- Drives the axle gear of a small solar car from its motor, slowing it 3.9 to 1.
- Datum: the motor's front face.
- Shaft: smooth steel, 2.0 mm, standing out 9.7 mm. Round it is a fixed boss, 1.2 mm high.
- Mating gear: 51 teeth, module 0.5, 20 degrees, profile shift -0.3, at 16.1 mm centres. Its teeth lie 2.2 to 3.7 mm from the datum and drift 0.3 mm either way.
- 1.2 mN m at stall, up to about 2,000 rpm, unlubricated, in outdoor dust.
- Pressed on at the factory with the shaft's far end supported.
- 20,000 a year.

A 3.9 ratio against 51 teeth gives 13. At 20 degrees an unshifted pinion below 17 teeth is undercut; a shift of +0.3 brings that limit down to 12 and keeps the roots whole. The tip diameter is 7.8 mm.

The gear runs dry, so it is acetal, moulded with its teeth. Tooth load is only 1.2 / 3.25 = 0.37 N.

It is 4.5 mm wide. Set 0.3 mm off the boss, it covers 1.5 to 6.0 mm from the motor's face, so the drifting gear never leaves it.

The shaft is smooth, so the grip must come from the bore. A 2.1 mm bore guides the shaft, and three pointed ribs on a 1.8 mm circle crush against it. The ribs yield before the 1.7 mm wall under the teeth is strained much. Both ends have a lead-in.

The part in FreeCAD (millimetres):

```python
"""Pinion. Z = 0 is its end toward the motor, 1.5 mm in front of the motor's front face."""

import FreeCAD as App
import Part
from FreeCAD import Vector
from math import acos, cos, degrees, radians, sin, tan

LEAD_IN = 0.3
SHAFT_D = 2
BORE_OVER = 0.1  # the bore over its shaft, so that only the ribs grip
CRUSH_RIBS, CRUSH_TIP, CRUSH_FLANK = 3, 0.1, 20  # pointed ribs, crushed as the pinion is pressed on
SMOOTH_SQUEEZE = 0.2
MODULE, PRESSURE_ANGLE = 0.5, 20
PINION_TEETH = 13
SHIFT = 0.3  # plus on the pinion, minus on the gear
TOOTH_THINNING, ROOT_ROUND = 0.03, 0.15
PINION_W = 4.5

Z_AXIS = Vector(0, 0, 1)


def polar(r, angle):
    return Vector(r * cos(radians(angle)), r * sin(radians(angle)), 0)


def spline(points):
    curve = Part.BSplineCurve()
    curve.interpolate(points)
    return curve.toShape()


def press_bore(shaft_d, squeeze, length, blind=False):
    """A bore that guides its shaft and grips it by pointed ribs, with a lead-in at each open end."""
    mouth, grip = shaft_d / 2 + LEAD_IN, (shaft_d - squeeze) / 2
    rib = [(grip + rise, CRUSH_TIP / 2 + rise * tan(radians(CRUSH_FLANK))) for rise in (-CRUSH_TIP / 2, LEAD_IN)]
    points = [Vector(x, -y, 0) for x, y in rib] + [Vector(x, y, 0) for x, y in reversed(rib)]
    rib_solid = Part.Face(Part.makePolygon(points + points[:1])).extrude(Vector(0, 0, length))

    bore = Part.makeCylinder((shaft_d + BORE_OVER) / 2, length)
    for k in range(CRUSH_RIBS):
        bore = bore.cut(rib_solid.rotated(Vector(), Z_AXIS, k * 360 / CRUSH_RIBS))
    # the seam of the core lies between two ribs
    core = Part.makeCylinder(grip, length).rotated(Vector(), Z_AXIS, 180 / CRUSH_RIBS)
    lead_ins = [Part.makeCone(mouth, mouth - 2 * LEAD_IN, 2 * LEAD_IN)]
    if not blind:
        lead_ins.append(Part.makeCone(mouth, mouth - 2 * LEAD_IN, 2 * LEAD_IN, Vector(0, 0, length), Vector(0, 0, -1)))
    return bore.fuse(core).removeSplitter().multiFuse(lead_ins).removeSplitter()


def gear_outline(teeth, shift):
    """Involute spur teeth, with one tooth on +X."""
    pitch = MODULE * teeth / 2
    base = pitch * cos(radians(PRESSURE_ANGLE))
    tip, root = pitch + MODULE * (1 + shift), pitch - MODULE * (1.25 - shift)
    thickness = MODULE * (radians(90) + 2 * shift * tan(radians(PRESSURE_ANGLE))) - TOOTH_THINNING

    def half_angle(r):
        involute = lambda radius: tan(acos(base / radius)) - acos(base / radius)
        return degrees(thickness / 2 / pitch + involute(pitch) - involute(max(r, base)))

    foot = root + ROOT_ROUND
    radii = [foot + (tip - foot) * k / 4 for k in range(5)]
    edges = []
    for tooth in range(teeth):
        at, following = tooth * 360 / teeth, (tooth + 1) * 360 / teeth
        edges += [
            spline([polar(r, at - half_angle(r)) for r in radii]),
            Part.Arc(polar(tip, at - half_angle(tip)), polar(tip, at), polar(tip, at + half_angle(tip))).toShape(),
            spline([polar(r, at + half_angle(r)) for r in reversed(radii)]),
            Part.Arc(polar(foot, at + half_angle(foot)), polar(root, (at + following) / 2), polar(foot, following - half_angle(foot))).toShape(),
        ]
    return Part.Face(Part.Wire(edges))


pinion = gear_outline(PINION_TEETH, SHIFT).extrude(Vector(0, 0, PINION_W))
pinion = pinion.cut(press_bore(SHAFT_D, SMOOTH_SQUEEZE, PINION_W))

result = pinion.removeSplitter()
Part.show(result)
```
